This vibrating tongue must sound C3, 130.8 Hz, when air at 0.3 to 0.9 kPa draws it into a slot 4.12 mm wide and 37.76 mm long, with 1.06 mm corner radii, in a 3 mm thick frame; the tip swings about 2.5 mm either way. From the slot's root end, the frame has rivet holes 1.6 mm across at 2.75 and 7.25 mm, and the head of a fixing screw begins 10.8 mm away; the frame is 12 mm wide. The tongue should start by itself, hold its pitch for years indoors, and leave metal for tuning by hand, and 600 are required a year.

Pitch depends on blade thickness and length, so both have to be well defined at the root. Spring-hard C260 brass is laser cut oversize, then milled cold to remove the heated edge.

The blade is 4 mm wide, 0.3 mm thick and 35.7 mm long. An even brass blade sounds at about 580,000 x thickness / length²; the blended root acts like 0.8 mm more length, giving 580,000 x 0.3 / 36.5² = 130.6 Hz. Scraping the tip raises the note and scraping the root lowers it.

The heel is 0.8 mm thick and 7 mm wide, so two rivets can hold it still. A 4 mm radius blends it into the blade, where bending is greatest. The blade clears the slot by 0.06 mm at its sides and end. The tip's corners are rounded to a 1 mm radius, which leaves 0.06 mm there too. Square ones would strike the slot's rounded corners, overlapping them by 0.35 mm, so the tongue could not swing through.

A 1.6 degree set in the neck lifts the tip about 1 mm off the frame. Without that gap, air would simply shut the tongue in its slot.

The model, in CadQuery:

```python
"""Tongue C3. Y = 0 is the blade's root; the slot's root end lies at Y = 2, and the frame's face at Z = 0."""

from math import asin, cos, sin, sqrt
import cadquery as cq

NOTES = ["C3", "Db3", "D3", "Eb3", "E3", "F3", "Gb3", "G3", "Ab3", "A3", "Bb3", "B3", "C4"]
FRAME_T = 3
TONGUE_W = 4
TONGUE_T = 0.3
TIP_R = 1  # keeps the tip's corners clear of the slot's, which are rounded too
TIP_TAPER = 0.01  # each semitone's tip is so much thinner, which spreads the bending of the faster tongues
SET_L = 28  # a tongue of this length is set up by one degree
HEEL_L = 11.5
HEEL_W = 7
HEEL_T = 0.8
RIVETS_Y = (4.75, 9.25)
RIVET_HOLE = 1.6
ROOT_R, NECK_L, NECK_R = 4, 2, 2  # the blade blends up to the heel's thickness before it widens
A3_HZ, BRASS_RATE = 220, 580_000  # an even brass tongue sounds at BRASS_RATE x thickness / length squared
TAPER_RISE, ROOT_GIVE = 0.14, 0.8  # a taper raises the note by this power of root over tip; the blend bends like so much more blade


def hertz(note):
    return A3_HZ * 2 ** ((NOTES.index(note) - NOTES.index("A3")) / 12)


def tip_thickness(note):
    return TONGUE_T - TIP_TAPER * NOTES.index(note)


def tongue_length(note):
    rate = BRASS_RATE * (TONGUE_T / tip_thickness(note)) ** TAPER_RISE
    return round(sqrt(rate * TONGUE_T / hertz(note)) - ROOT_GIVE, 1)


def tip_set(note):
    """Degrees. The air bends a long tongue further, and must not shut it in its slot."""
    return round((tongue_length(note) / SET_L) ** 2, 1)


def tongue_outline(note):
    """The heel lies at +Y of the root, the blade at -Y."""
    blade, heel = TONGUE_W / 2, HEEL_W / 2
    edge = [(blade, -tongue_length(note)), (blade, NECK_L), (heel, NECK_L + heel - blade), (heel, HEEL_L)]
    return (
        cq.Workplane("XY")
        .polyline(edge + [(-x, y) for x, y in reversed(edge)])
        .close()
        .extrude(FRAME_T, both=True)
        .edges("|Z")
        .filter(lambda e: abs(e.Center().y - NECK_L) < 0.01)
        .fillet(NECK_R)
        .edges("|Z and <Y")
        .fillet(TIP_R)
    )


def straight_tongue(note):
    """The thick heel, which the rivets hold still, blends into the tapered blade."""
    outline, length = tongue_outline(note), tongue_length(note)
    blend = sqrt(ROOT_R**2 - (ROOT_R - HEEL_T + TONGUE_T) ** 2)
    half = asin(blend / ROOT_R) / 2
    rivets = (
        cq.Workplane("XY")
        .pushPoints([(0, y) for y in RIVETS_Y])
        .circle(RIVET_HOLE / 2)
        .extrude(FRAME_T, both=True)
    )
    return (
        cq.Workplane("YZ")
        .moveTo(blend, HEEL_T)
        .threePointArc((ROOT_R * sin(half), TONGUE_T + ROOT_R * (1 - cos(half))), (0, TONGUE_T))
        .lineTo(-length, tip_thickness(note))
        .lineTo(-length, 0)
        .lineTo(HEEL_L, 0)
        .lineTo(HEEL_L, HEEL_T)
        .close()
        .extrude(HEEL_W, both=True)
        .intersect(outline)
        .cut(rivets)
    )


note = "C3"

straight = straight_tongue(note)
blade_side = (
    cq.Workplane("XZ", origin=(0, NECK_L, 0))
    .rect(2 * HEEL_W, 2 * FRAME_T)
    .extrude(2 * tongue_length(note))
)
blade = straight.intersect(blade_side)
heel = straight.cut(blade_side)

# set in the thick neck; the tip stands off the frame, so that the reed starts
result = heel.union(blade.rotate((0, NECK_L, 0), (1, NECK_L, 0), -tip_set(note)))
```
